- Job: one half of a hinged clamp that wedges two vacuum flanges together.
- Datum: pipe axis; x across the pipe, z away from the other half. Stay at least 1 mm clear of z = 0.
- Flanges: 55 mm outside, 15° backs, tube 44.5 mm. Stack over the rims 9.9 mm seated, 11.0 mm before closing. Standard groove where the flanks bear: 9.8 ± 0.2 mm wide at 55 mm diameter.
- Hinge link, 2 mm thick with ends of 3.75 mm radius, turns 177° on a pin at x = 36, z = 7.
- Closing bolt, 5 mm thick with a 7.5 mm ball eye 5 mm wide, swings 195° on a pin at x = -39, z = 7.5.
- Both pins: 2.5 m6 x 14 mm dowels, held in this part, entered from one side.
- Loads toward the other half: 1,083 N at the link, 1,000 N at the bolt.
- Room: 40 mm radius at the crown, 25 mm along the pipe.
- 0 to 150 °C; light weight matters.
- 50,000 a year.

Light weight, a curved internal groove and 50,000 a year point to die casting in aluminium A380. The groove is an undercut along the pipe, so the die opens along z.

The flanks bear over 45° each side of the crown, on the cone of the seated flanges. They then run out to 11.6 mm at the ends, which pass the 11.0 mm stack with 0.3 mm each side. The root is at 59 mm diameter and the outside at 71 mm, which leaves 6 mm of metal where the half bends.

The link's slot is 2.4 mm wide and the bolt's fork 5.4 mm, 0.4 mm more than what turns in them. Both widen by 2° a side from z = 7, so that blades can draw from above and below. The outer sides have 0.8° of draft.

The pin holes are reamed to 2.48 mm, 0.02 mm under the dowels, and countersunk on the entry side. At the fork each cheek grips about 4 mm of pin.

The part in build123d (millimetres):

```python
"""Lower half."""

from math import hypot, radians, tan
from build123d import *

FLANGE_D = 55
GROOVE_W = 9.8  # at the flanges' outside diameter
FLANK_ANGLE = 15
STACK_W = 9.9  # two rims of 3 on the ring's web of 3.9
ROOT_D, ROOT_R = 59, 2
LAND_ANGLE = 45  # the flanks bear this far each side of the crown, then run out along their tangents
RELIEF_W = 11.6  # the groove's ends, which pass rims on an unsqueezed O-ring
BORE_D = 48
RING_D = 71
WIDTH = 16.5  # at the joint faces; the draft leaves 16 at half height
JOINT_Z = 1.3  # half the gap between the halves when their grooves are concentric
LUG_X, LUG_Z = -45.4, 13.5
LIP_X, LIP_W, LIP_H, LIP_R = -44.5, 1.4, 0.6, 0.5
SEAT_D, LIP_RAMP = 12, 30
EAR_R, EAR_BLEND = 6, 10
HINGE_X, PIN_Z = 36, 7
BOLT_X, BOLT_Z = -39, 7.5
PIN_HOLES = (BOLT_X, BOLT_Z), (HINGE_X, PIN_Z)
SLOT_X, SLOT_W = 31.5, 2.4
FORK_X, FORK_W = -34.9, 5.4
EDGE_R, CORNER_R, BORE_EDGE_R = 0.8, 1, 0.3
DRAFT, CORE_DRAFT = 0.8, 2
PIN_HOLE_D, PIN_MOUTH_D = 2.48, 3  # reamed undersize, countersunk where the pin goes in
ABOVE = (Align.CENTER, Align.CENTER, Align.MIN)


def groove():
    """The room for the two flange rims: its land has the cone of the seated flanges, and its ends are relieved."""
    slope, depth = tan(radians(FLANK_ANGLE)), BORE_D / 2
    seated = Pos(0, 0, (GROOVE_W - STACK_W) / 2 / slope)
    with BuildPart() as relief:
        with BuildSketch(Plane.YZ), Locations((0, ROOT_D / 2)):
            Trapezoid(RELIEF_W + (2 * depth + FLANGE_D - ROOT_D) * slope, depth, 90 - FLANK_ANGLE, align=(Align.CENTER, Align.MAX))
        revolve(axis=Axis.Y, revolution_arc=90)
    with BuildPart() as room:
        with BuildSketch(seated * Rot(0, LAND_ANGLE, 0) * Plane.YZ.location) as section, Locations((0, FLANGE_D / 2)):
            Trapezoid(STACK_W + depth * slope, depth, 90 - FLANK_ANGLE)
        revolve(axis=Axis(seated.position, (0, -1, 0)), revolution_arc=LAND_ANGLE)
        extrude(section.sketch, amount=ROOT_D / 2)
        add(relief.part, mode=Mode.INTERSECT)
        mirror(about=Plane.YZ)
        root = room.faces().filter_by(GeomType.CYLINDER).sort_by(Axis.Z)[-1]
        fillet(root.edges().filter_by(GeomType.LINE, reverse=True), ROOT_R)
    return room.part


def slots():
    """The bolt's fork and the link's slot, narrowest at the hinge pin's height, where the die's blades meet."""
    with BuildPart() as room:
        for root, tip, width in ((FORK_X, LUG_X, FORK_W), (SLOT_X, HINGE_X + EAR_R, SLOT_W)):
            with BuildSketch(Plane.XY.offset(PIN_Z)), Locations((tip, 0)):
                RectangleRounded(2 * abs(tip - root), width, EDGE_R)
            extrude(amount=LUG_Z, both=True, taper=-CORE_DRAFT)
    return room.part


def half_casting(lips):
    with BuildPart() as half:
        # Ring, ear and lug
        with BuildSketch(Plane.XZ) as outline:
            Circle(RING_D / 2)
            with Locations((HINGE_X, PIN_Z)):
                Circle(EAR_R)
            tip = LUG_X + LUG_Z * tan(radians(DRAFT))
            Polygon((LUG_X, 0), (0, -LUG_Z), (0, LUG_Z), (tip, LUG_Z), align=None)
            under_ear, over_ear = outline.vertices().filter_by(lambda v: v.X > 0 and v.Y > 0.1).sort_by(Axis.Y)
            fillet(outline.vertices().group_by(Axis.Y)[-1], CORNER_R)
            fillet(outline.vertices().sort_by_distance(over_ear)[0], EAR_BLEND)
            fillet(outline.vertices().sort_by_distance(under_ear)[0], 2 * CORNER_R)
        extrude(amount=WIDTH, both=True)
        # Drafted sides with rounded edges
        with BuildSketch(Plane.YZ):
            lean = RING_D * tan(radians(DRAFT))
            Trapezoid(WIDTH + 2 * lean, 2 * RING_D, 90 - DRAFT)
        extrude(amount=RING_D, both=True, mode=Mode.INTERSECT)
        sides = half.faces().sort_by(Axis.Y)
        fillet(sides[0].edges() + sides[-1].edges(), EDGE_R)
        # Bore and joint faces
        Cylinder(BORE_D / 2, 2 * WIDTH, rotation=(90, 0, -90), mode=Mode.SUBTRACT)
        fillet(half.edges(Select.LAST).filter_by(GeomType.LINE, reverse=True), BORE_EDGE_R)
        with BuildSketch(Plane.XZ) as kept:
            with Locations((0, JOINT_Z)):
                Rectangle(-2 * LUG_X, RING_D, align=(Align.CENTER, Align.MIN))
            Circle(BORE_D / 2, mode=Mode.SUBTRACT)
            fillet(kept.vertices().group_by(Axis.Y)[0], CORNER_R)
        extrude(amount=WIDTH, both=True, mode=Mode.INTERSECT)
        # Only the other half has lips, which keep the bolt's nut on its fork when slightly loose; this half is cast without
        if lips:
            with BuildPart(mode=Mode.PRIVATE) as lip:
                with Locations((LIP_X, 0, LUG_Z + LIP_H)):
                    Box(LIP_W, WIDTH - 2 * CORNER_R, LIP_H + 2 * CORNER_R, align=(Align.CENTER, Align.CENTER, Align.MAX))
                fillet(lip.edges(), LIP_R)
                with Locations((BOLT_X, 0, LUG_Z)):
                    Cone(SEAT_D / 2, SEAT_D, SEAT_D / 2 * tan(radians(LIP_RAMP)), align=ABOVE, mode=Mode.SUBTRACT)
            add(lip.part)
        add(slots(), mode=Mode.SUBTRACT)
        add(groove(), mode=Mode.SUBTRACT)
        fillet(half.edges(Select.LAST).filter_by(lambda e: abs(hypot(e.center().X, e.center().Z) - BORE_D / 2) < 0.001), BORE_EDGE_R)
    return half.part


casting = half_casting(lips=False)
front = 1

with BuildPart() as half:
    add(casting)
    with Locations(*[Plane((x, front * WIDTH / 2, z), z_dir=(0, front, 0)) for x, z in PIN_HOLES]):
        CounterSinkHole(PIN_HOLE_D / 2, PIN_MOUTH_D / 2, counter_sink_angle=90)

result = half.part
```
